- Function: a fixed contact in a SATA-style plug, joining a cable socket's spring to a circuit board. Some of these carry 6 Gb/s pairs side by side at 1.27 mm pitch.
- Origin: the socket's stop face, y positive toward the cable; heights from the plug's middle plane.
- Groove in the plug's tongue: 0.86 wide, floor at -0.09, tongue face at 0.23. It ends at y = 3.9, narrowing to 0.55 over the last 0.7. The socket's spring slides on from that end and must not catch.
- Closed passage behind it: 0.86 × 0.32, from y = 0 to -3.4, entered from the rear.
- Solder pad: top at 0.8, from y = -4.6 to -6.2.
- Current 1.5 A; at most 4 mΩ.
- Force toward the cable: at most 5.7 N, a seventh of a 40 N pull on the data cable.
- 250 matings, air to 40 °C.
- 2,600,000 a year.

The socket supplies the spring force, so this contact only has to conduct and stay put. Brass C260 strip, 0.3 mm thick, does that cheaply. It is cut and bent in a progressive die, with gold over nickel for the matings.

The blade is 0.84 mm wide and lies 0.02 mm under the tongue's face. Its tip is coined down another 0.08 mm, so the socket's spring passes over the edge. The groove's taper stops it under a cable's pull.

In the passage, barbs 0.94 mm across bite 0.04 mm into each wall, with their steep side to the rear. Ahead of them the strip narrows to 0.55 mm for 1.3 mm. Plastic surrounds it there and would lower a pair's impedance; the wider gap between neighbours offsets this.

A 60° joggle climbs 0.89 mm to the pad, where a 1.6 mm tail is soldered.

Even at its narrowest section all along, resistance is 0.062 × 10.5 / 0.165 = 3.9 mΩ.

The part in FreeCAD (millimetres):

```python
"""Short blade. Its origin is on the solder pad, under the end of the tail: y = -6.2, height 0.8 from the brief's datum."""

from math import radians, tan

import FreeCAD as App
import Part
from FreeCAD import Vector

PITCH = 1.27
HOUSING_H = 4
PLUG_FACE = -1
PLUG_REAR = 2.4
TONGUE_T = 1.23
TONGUE_Z = -1
TONGUE_TOP = TONGUE_Z + TONGUE_T
BOARD_FRONT = 3.6
BOARD_TOP = 0.8
STRIP_T = 0.3
BLADE_W = 0.84
BLADE_SHORT = 3.9
TIP_W, TIP_L, TIP_R = 0.55, 0.7, 0.2
COIN_L, COIN_DEPTH = 0.4, 0.08
LEAD_W, TAIL_L, WAIST_L = 0.55, 1.6, 1.3
ROOT_L = 1.5
BARB_H = 0.05
SEAT_PLAY = 0.02
JOG_ANGLE, JOG_R, JOG_GAP = 60, 0.3, 0.35
BLADE_ROOT, BLADE_TOP = TAIL_L + BOARD_FRONT - PLUG_REAR, TONGUE_TOP - SEAT_PLAY
JOG_DROP = BOARD_TOP + STRIP_T - BLADE_TOP


def both_sides(half):
    """A symmetric outline from the points of its right half."""
    return half + [(-x, y) for x, y in reversed(half)]


def barbed_root(y, width):
    """Half a contact's tail and root: a shoulder that plugs the housing's seat at y, and a barb."""
    plain, barb = width / 2, width / 2 + BARB_H
    steps = [(barb, 0), (barb, 0.2), (plain, 0.4), (plain, 0.5), (barb, 0.55), (plain, 0.9)]
    return [(LEAD_W / 2, 0), (LEAD_W / 2, y)] + [(x, y + share * ROOT_L) for x, share in steps]


def blade_end(length):
    return BLADE_ROOT + PLUG_REAR - PLUG_FACE + length


def blade_plan(length):
    """Half a blade; its waist in the housing's base keeps up the impedance of a pair."""
    waist, end = BLADE_ROOT + ROOT_L, blade_end(length)
    return barbed_root(BLADE_ROOT, BLADE_W) + [(BLADE_W / 2, waist), (LEAD_W / 2, waist), (LEAD_W / 2, waist + WAIST_L),
                                               (BLADE_W / 2, waist + WAIST_L), (BLADE_W / 2, end - TIP_L), (TIP_W / 2, end)]


def blade_path(length):
    """The strip's middle line (y, z): the tail, a joggle down from the board, and the blade."""
    knee, z = TAIL_L + JOG_GAP, STRIP_T / 2
    return [(0, z), (knee, z), (knee + JOG_DROP / tan(radians(JOG_ANGLE)), z - JOG_DROP), (blade_end(length), z - JOG_DROP)]


def prism(points, direction):
    """A closed outline, extruded."""
    return Part.Face(Part.makePolygon(points + points[:1])).extrude(direction)


def edge_at(shape, point):
    """The edge whose middle is nearest to the point."""
    return min(shape.Edges, key=lambda edge: edge.CenterOfMass.distanceToPoint(point))


def formed_strip(path, radius, plan):
    start, knee, foot, end = path
    half = STRIP_T / 2
    shift = half * tan(radians(JOG_ANGLE / 2))
    upper = [(start[0], start[1] + half), (knee[0] + shift, knee[1] + half),
             (foot[0] + shift, foot[1] + half), (end[0], end[1] + half)]
    lower = [(start[0], start[1] - half), (knee[0] - shift, knee[1] - half),
             (foot[0] - shift, foot[1] - half), (end[0], end[1] - half)]
    strip = prism([Vector(-PITCH / 2, y, z) for y, z in upper + lower[::-1]], Vector(PITCH, 0, 0))

    # each bend has the inner radius on one side and a strip's thickness more on the other
    bends = [(lower[1], radius), (upper[1], radius + STRIP_T), (upper[2], radius), (lower[2], radius + STRIP_T)]
    for (y, z), r in bends:
        strip = strip.makeFillet(r, [edge_at(strip, Vector(0, y, z))])

    outline = prism([Vector(x, y, -HOUSING_H) for x, y in both_sides(plan)], Vector(0, 0, 2 * HOUSING_H))
    tip_x, tip_y = plan[-1]
    outline = outline.makeFillet(TIP_R, [edge_at(outline, Vector(x, tip_y, 0)) for x in (tip_x, -tip_x)])
    return strip.common(outline)


length = BLADE_SHORT

end, top = blade_end(length), STRIP_T - JOG_DROP
strip = formed_strip(blade_path(length), JOG_R, blade_plan(length))
coin = prism(
    [Vector(-BLADE_W / 2, y, z) for y, z in [(end - COIN_L, top), (end, top - COIN_DEPTH), (end, top)]],
    Vector(BLADE_W, 0, 0),
)
blade = strip.cut(coin)

result = blade
Part.show(result)
```
